This plate is the roof of a racing quadcopter's cage, and the place where many pilots strap the battery.

- It lies on two rails, each 5 mm thick, with 21 mm between them.
- Four M2.5 screws hold it, 26 mm apart across and 33 mm apart lengthwise.
- The battery weighs 190 g and pulls 15 N in a hard turn. Its strap is 16 mm wide and has to pass between the rails.
- The machine often lands upside down: allow 100 N pressed on the middle.
- An antenna stands just behind it, and must not be screened.
- Keep it light. 3,000 a year are needed.

The worst load is the landing on its back, and the weakest place is the bridge between the two strap slots, 14.6 mm wide and 18.8 mm long. There 100 N gives about 100 × 18.8 / 4 = 470 N mm. At 2 mm thick the bridge has 14.6 × 2² / 6 = 9.7 mm³, so the stress is 48 MPa. Phenolic laminate bears about 135 MPa, is light and lets radio through, so I rout the plate from that.

The strap slots are 3.2 by 18.8 mm, for a 16 mm strap. Their outer edges lie in line with the rails' inner faces, so the strap drops straight down beside the rails and the 14.6 mm bridge between the slots carries it.

The plate is 30.8 mm wide, just inside the rails' outer faces, so it has no edge to catch. It is slightly waisted along the slots. Two small openings pierce the front, and the rear edge has a shallow notch. The screw holes are 2.7 mm.

The part in CadQuery (millimetres):

```python
"""Top plate."""

import cadquery as cq

PLATE_T = 2
M25_CLEAR = 2.7
RAIL_GAP, RAIL_T = 21, 5
RAIL_X = (RAIL_GAP + RAIL_T) / 2
CAGE_MID = 5.7
TOP_SCREW_SPAN = 33
TOP_HALF, TOP_WAIST = 15.4, 14.3
TOP_EDGE = [(7.3, -24.4, 2), (9.7, -26.5, 2), (TOP_HALF, -26.5, 3.3), (TOP_HALF, -9, 10), (TOP_WAIST, -4, 10),
            (TOP_WAIST, 14.5, 10), (TOP_HALF, 19.5, 10), (TOP_HALF, 25.8, 4), (10.3, 32.8, 3)]
STRAP_SLOT, STRAP_SLOT_AT = (3.2, 18.8, 1.25), (8.9, 4.1)
VENT = [(5.2, 23.4, 0.9), (8.8, 23.4, 0.9), (6, 30.3, 0.9), (3.7, 30.3, 0.9)]


def flipped(corners):
    """The same corners on the left side."""
    return [(-x, *rest) for x, *rest in reversed(corners)]


def spots(corners):
    return [c[:2] for c in corners]


def outlined(corners):
    """A plate with a closed outline of straight edges and rounded corners."""
    body = cq.Workplane("XY").polyline(spots(corners)).close().extrude(PLATE_T)
    for x, y, radius in corners:
        body = body.edges(cq.selectors.NearestToPointSelector((x, y, PLATE_T / 2))).fillet(radius)
    return body


plate = outlined(TOP_EDGE + flipped(TOP_EDGE))
for vent in (VENT, flipped(VENT)):
    plate = plate.cut(outlined(vent))

slot_width, slot_length, slot_radius = STRAP_SLOT
for spot in (STRAP_SLOT_AT, *flipped([STRAP_SLOT_AT])):
    plate = plate.cut(
        cq.Workplane("XY")
        .center(*spot)
        .rect(slot_width, slot_length)
        .extrude(PLATE_T)
        .edges("|Z")
        .fillet(slot_radius)
    )

result = (
    plate.faces(">Z")
    .workplane(origin=(0, CAGE_MID, PLATE_T))
    .rarray(2 * RAIL_X, TOP_SCREW_SPAN, 2, 2)
    .hole(M25_CLEAR)
)
```
